In a laboratory stopcock, a tapered plug is pulled into its seat by a nut on its threaded tail, and this piece passes the pull to the valve body. The body's flat stainless outer face is the datum: it is 22 mm wide and has an 11.2 mm opening, through which the 8 mm tail comes out with a flat 3.2 mm from its axis. On the other side lies an O-ring of 8 mm bore and 2.5 mm cord, pressing with about 66 N. The piece must turn with the tail, sliding on the body without grease, so that quarter turns of the valve never loosen the nut. It sees steam at 121 °C; yearly need, 4,500.

Sliding on steel without grease points to PTFE. The washer is turned from rod, and its hole is milled because it is not round: a flat in it, 3.3 mm from the axis, meets the flat on the tail with 0.1 mm of play. The washer therefore turns with the plug, and the O-ring and nut beyond it see no relative motion.

At 16 mm across, it covers the 11.2 mm opening with a ring 2.4 mm wide and stays inside the body's 22 mm face. That ring has an area of 103 mm², so 66 N presses with 0.64 MPa, which PTFE bears without much creep. It also supports the whole of the O-ring, 13 mm across. The thickness is 3 mm, enough to bridge the opening, and both faces are plain.

The part in OpenSCAD (millimetres):

```openscad
// Plug washer.

$fn = 96;

TAIL_D = 8;
TAIL_FLAT = 3.2;
WASHER_D = 16;
WASHER_T = 3;
WASHER_PLAY = 0.1;

eps = 0.01;

module tail_hole() {
    difference() {
        circle(d = TAIL_D + 2 * WASHER_PLAY);
        translate([-WASHER_D / 2, TAIL_FLAT + WASHER_PLAY])
            square(WASHER_D);
    }
}

module washer() {
    difference() {
        cylinder(d = WASHER_D, h = WASHER_T);
        translate([0, 0, -eps])
            linear_extrude(WASHER_T + 2 * eps)
                tail_hole();
    }
}

washer();
```
